At the back of an exoskeleton's shank, a sliding rod with two coil springs holds the toe up. Your part guides the rod and is the fixed seat between the springs.

Datum: the rear edge of the shank bar, a flat aluminium bar 15 mm thick. The rod runs along the bar, 23 mm behind that edge and 5 mm outward of the bar's mid-thickness. It slides in a plastic bush: 18 mm outside, 12 mm long with its 24 mm flange, which faces down. Both springs are 25 mm across, one pressing from below and one from above.

The bar's edge has two M5 threads, 32 mm apart along the leg, evenly about the seat. The lower spring pushes up with at most 800 N, and the load swings at every step. There is free room 45 mm behind the edge. Please allow for 10 a year.

The load never stops cycling, so I want low stress and no welds: one piece of 6061, milled from plate as an upside-down T.

The upright web is 12 mm thick. At its root 800 N × 16 mm gives 12.8 N m on 26 × 12 mm, about 21 MPa. That is without the notch: if the inside corners between web and foot were sharp, a swinging load would start its cracks there. Both have a 2 mm radius, which stays 1.5 mm under the springs and 2.3 mm clear of the countersinks. Even so rounded, they raise the stress about 1.6 times, to 34 MPa; 6061-T6 endures about 95 MPa, fully reversed. The web is 26 mm wide and 37 mm high, just enough to seat a 25 mm spring fully on both faces. An 18 mm bore takes the bush, with a lead-in at each end.

The foot is 46 mm long and 7 mm thick. The springs pass only 3.5 mm above it, so the M5 screws are countersunk. They sit 5 mm off the web's middle, since the rod runs outward of the bar. The load on them is modest: pivoting on the foot's end, the worse one takes about 460 N.

CAD program (CadQuery, mm):

```python
"""Strut lug. z = 0 lies on the bar's rear edge, x runs along the leg, y outward."""

import cadquery as cq

CLEAR = {3: 3.4, 4: 4.5, 5: 5.5, 6: 6.6, 8: 9, 10: 11}
SUNK_HEAD, SUNK = {4: (8.96, 2.5), 5: (11.2, 3)}, 0.1  # ISO 10642: head, key; and how far it lies under the face
LEAD_IN = 0.5
BUSH_OD = 18
LINK_W = 44
BAR_T = 15
STRUT_Y = 45
STRUT_Z = 12.5
LUG_L, LUG_W, LUG_FOOT, LUG_T, LUG_REACH, LUG_SCREWS = 46, 26, 7, 12, 37, 32
LUG_ROOT_R = 2  # it stays 1.5 under the springs
UP = (True, True, False)

lug = (
    cq.Workplane("XY")
    .box(LUG_L, LUG_W, LUG_FOOT, centered=UP)
    .union(cq.Workplane("XY").box(LUG_T, LUG_W, LUG_REACH, centered=UP))
)

# the inside corners between web and foot, where a swinging load would start cracks
lug = lug.edges(
    cq.selectors.BoxSelector((-LUG_T, -1, LUG_FOOT - 1), (LUG_T, 1, LUG_FOOT + 1))
).fillet(LUG_ROOT_R)

# A bore with a lead-in.
lug = (
    lug.copyWorkplane(cq.Workplane("YZ", origin=(LUG_T / 2, 0, 0)))
    .pushPoints([(0, STRUT_Y - LINK_W / 2)])
    .hole(BUSH_OD)
    .edges(cq.selectors.RadiusNthSelector(-1))
    .chamfer(LEAD_IN)
)

lug = (
    lug.copyWorkplane(cq.Workplane("XY", origin=(0, BAR_T / 2 - STRUT_Z, LUG_FOOT)))
    .rarray(LUG_SCREWS, 1, 2, 1)
    .cskHole(CLEAR[5], SUNK_HEAD[5][0] + 2 * SUNK, 90)
)

result = lug
```
